This crosspiece at the tail of a crop drone joins two lengthwise beams to the two rear arms, with dimensions taken from the centreline, its front face and the beams' top edge. The 26 x 60 mm beams butt on its front at 153 mm each side, with M6 threads 7 and 53 mm down, 8 mm dowels, and cables that continue into the arms; arm brackets sit on end faces at 175 mm, on M6 screws at (back, up) 81.8, 19.2; 27.7, 33.7; 62.1, -54.2; 8.0, -39.7, the first two dowelled. Legs bolt underneath at 147 mm each side, 34 back and 69 down, on four M5 screws spaced 23 x 44 mm on a face tipped 9°, and a 73 x 25 mm battery socket sinks 22 mm into the top, 56 back; each arm lifts 390 N, 810 mm out and swept back 37°, and 20,000 are needed a year. The top also takes 3.5 mm tapping screws, 56 back, for the socket at 44 mm each side and for the tail cover at 95 mm, and lets two antenna leads through 12 mm holes at 160 mm each side, 50 back. Underneath, 34 back, two M12 x 1 hose couplings screw in at 100 mm each side, and a radar's lead leaves through an 8 mm grommet hole on the centreline.

Both ends need the same screw pattern, and everything between can share one section, so I extrude it in 6063-T6, saw it to 350 mm and anodise it. The swept arm twists the member with 390 x 0.81 x sin 37° = 190 N m. A closed box of about 8,000 mm² carries that at 6 MPa in its 2 mm walls, away from the openings.

Four round ports run through the section, so the bracket screws are tapped straight into its ends. The floor is 6 mm thick to give the leg screws thread, and the front wall is 6.5 mm where the beams pull on it. The beam screws go in from behind, through 13 mm access holes in the back wall, and their heads bear inside the box.

Milled windows of 19 x 30.6 mm in the front wall lead the cables in from the beams. The top has a 74 x 26 mm window, which leaves the battery socket half a millimetre all round.

CAD program (CadQuery, mm):

```python
"""Rear member: x across the drone, y ahead, z up from the deck, which is the plane of the beams' top edges; the front face stands at y = -196.1."""

from math import cos, radians, sin, tan
import cadquery as cq

PITCH = {5: 0.8, 6: 1, 12: 1}  # M12 x 1 for the bulkhead fittings
SIDES = (1, -1)
LEAD_IN = 0.5
DECK_Z, DECK_SLOPE = 564, 10
MEMBER_HALF, MEMBER_WALL, MEMBER_FLOOR, MEMBER_BACK = 175, 2, 6, 6.5  # thick where legs and beams are screwed on
PORT_ALONG, PORT_Z, PORT_R = (-42, 14), 36, 6.6  # screw ports for the hinge brackets
REAR_Y, REAR_Z, REAR_PITCH = -225, 595, 5
WALLS = {"inner": (0, 8), "top": (100, 6), "outer": (195, 8), "under": (261, 10)}
BEAM_X = 153
BEAM_H = 60
BEAM_WALL = 2
BEAM_WEB = 5
BEAM_PORTS = (-7, -53)
DOWEL_D = 8
DOWEL_DEEP = 4.2
WINDOW_W, WINDOW_H, WINDOW_R, WINDOW_DEEP, ACCESS_D = 19, 30.6, 4, 16, 13  # cable ways into the beams
WINDOW_X = BEAM_X + (BEAM_WEB - BEAM_WALL) / 2
LEG_X = 147
SOCKET_HOLES = (23, 44)
PLUG_Y = -242
SOCKET_WINDOW, SOCKET_SCREWS = (74, 26), 88
TAIL_SCREWS = (95, PLUG_Y)
RTK_AT = (160, -236)


def slope(angle):
    return tan(radians(angle))


def polar(radius, angle):
    return radius * cos(radians(angle)), radius * sin(radians(angle))


def spot(place, x=0, y=0, z=0):
    return cq.Vector(*(place * cq.Location(cq.Vector(x, y, z))).toTuple()[0])


def grid(across, along):
    return [(sx * across / 2, sy * along / 2) for sx in SIDES for sy in SIDES]


DECK = cq.Location((0, 0, DECK_Z), (1, 0, 0), -DECK_SLOPE)
ARM_PLANE = cq.Location((0, REAR_Y, REAR_Z), (1, 0, 0), REAR_PITCH)

# The member's screw ports, as (y, z) on the deck
PORTS = [spot(DECK.inverse * ARM_PLANE, 0, u, z).toTuple()[1:] for u in PORT_ALONG for z in (PORT_Z + 4, -PORT_Z)]


def member_corners(hollow=False):
    """Corners of a cross member's section; wall k runs from corner k to the next."""
    lines = []
    for name, (angle, margin) in WALLS.items():
        ny, nz = polar(1, angle)
        thick = {"under": MEMBER_FLOOR, "inner": MEMBER_BACK}.get(name, MEMBER_WALL) if hollow else 0
        lines.append((ny, nz, max(y * ny + z * nz for y, z in PORTS) + margin - thick))
    return [
        ((c * e - b * f) / (a * e - b * d), (a * f - c * d) / (a * e - b * d))
        for (a, b, c), (d, e, f) in zip(lines[-1:] + lines, lines)
    ]


def wall(name):
    """The middle of a cross member's wall in the deck's frame: x across the drone, z out of the wall."""
    k, corners = list(WALLS).index(name), member_corners()
    middle = (cq.Vector(0, *corners[k]) + cq.Vector(0, *corners[(k + 1) % 4])) * 0.5
    return cq.Location(cq.Plane(middle, cq.Vector(1, 0, 0), cq.Vector(0, *polar(1, WALLS[name][0]))))


BEAM_FROM = spot(wall("inner")).y
UNDER = wall("under")
TAIL_DECK = DECK.inverse * cq.Location(cq.Vector(0, 0, spot(DECK * wall("top")).z))  # level, in the deck's frame


def bore(at, along, d, depth, thread=0, lead=0):
    """A drill's shape; depth is to the full diameter's end, and threads stand at their major diameter."""
    core = (d - PITCH[d] if thread else d) / 2
    tapped = [(d / 2, thread), (core, thread)] if thread else []
    mouth = [(d / 2 + lead + 0.5, -0.5), (d / 2, lead)] if lead else [(d / 2, -0.5)]
    profile = [(0, -0.5), *mouth, *tapped, (core, depth), (0, depth + core / slope(59))]
    tool = cq.Workplane("XZ").polyline(profile).close().revolve(360, (0, 0, 0), (0, 1, 0))
    return tool.val().moved(cq.Location(cq.Plane(cq.Vector(at), None, cq.Vector(along))))


def dowel_seat(at, along):
    return bore(at, along, DOWEL_D, DOWEL_DEEP, lead=LEAD_IN)


def under(place, points, d, depth, thread=0):
    """Holes straight down into a face, at points (x, y) on it."""
    inward = spot(place, 0, 0, -1) - spot(place)
    return [bore(spot(place, x, y), inward, d, depth, thread) for x, y in points]


def into_wall(place, points, d, depth, thread=0):
    """Holes into a face from outside, at points (x, y) on it."""
    return under(place, points, d, depth, thread)


def member_holes():
    holes = [bore((s * MEMBER_HALF, *port), (-s, 0, 0), 6, 20.5, 19) for s in SIDES for port in PORTS]
    holes += [dowel_seat((s * MEMBER_HALF, *port), (-s, 0, 0)) for s in SIDES for port in PORTS[::2]]
    beam_ends = [((s * BEAM_X, BEAM_FROM, z), (0, -1, 0)) for s in SIDES for z in BEAM_PORTS]
    holes += [bore(*at, 6.6, MEMBER_BACK + 1) for at in beam_ends] + [dowel_seat(*at) for at in beam_ends]
    holes += under(UNDER, [(s * LEG_X + x, y) for s in SIDES for x, y in grid(*SOCKET_HOLES)], 5, 9.5, 8)
    holes += under(TAIL_DECK, [(s * SOCKET_SCREWS / 2, PLUG_Y) for s in SIDES], 2.8, 4)
    holes += under(TAIL_DECK, [(s * TAIL_SCREWS[0], TAIL_SCREWS[1]) for s in SIDES], 2.8, 4)
    holes += under(TAIL_DECK, [(s * RTK_AT[0], RTK_AT[1]) for s in SIDES], 12, 4)
    holes += under(UNDER, [(s * 100, 0) for s in SIDES], 12, 13, 10)
    return holes + under(UNDER, [(0, 0)], 8, 8)


outline, hollow = member_corners(), member_corners(hollow=True)
section = (
    cq.Sketch()
    .polygon([*outline, outline[0]])
    .vertices()
    .fillet(4)
    .reset()
    .push(PORTS)
    .circle((6 - PITCH[6]) / 2, mode="s")
)
room = (
    cq.Sketch()
    .polygon([*hollow, hollow[0]])
    .push(PORTS)
    .circle(PORT_R, mode="s")
    .reset()
    .clean()
    .vertices()
    .fillet(1.5)
)
end_plane = cq.Workplane("YZ", origin=(-MEMBER_HALF, 0, 0))
member = end_plane.placeSketch(section).extrude(2 * MEMBER_HALF)
member = member.cut(
    cq.Workplane("YZ", origin=(-MEMBER_HALF, 0, 0)).placeSketch(room).extrude(2 * MEMBER_HALF)
)

windows = (
    cq.Workplane("XZ", origin=(0, BEAM_FROM + 1, 0))
    .pushPoints([(s * WINDOW_X, -BEAM_H / 2) for s in SIDES])
    .rect(WINDOW_W, WINDOW_H)
    .extrude(WINDOW_DEEP + 1)
    .edges("|Y")
    .fillet(WINDOW_R)
)
access = (
    cq.Workplane("XZ", origin=(0, BEAM_FROM - MEMBER_BACK, 0))
    .pushPoints([(s * BEAM_X, z) for s in SIDES for z in BEAM_PORTS])
    .circle(ACCESS_D / 2)
    .extrude(110 - MEMBER_BACK)
)
socket = (
    cq.Workplane(cq.Plane(TAIL_DECK * cq.Location(cq.Vector(0, PLUG_Y, 1))))
    .placeSketch(cq.Sketch().rect(*SOCKET_WINDOW).vertices().fillet(WINDOW_R))
    .extrude(-5)
)
member = member.cut(windows).cut(access).cut(socket)
for hole in member_holes():
    member = member.cut(cq.Workplane(obj=hole))

result = member
```
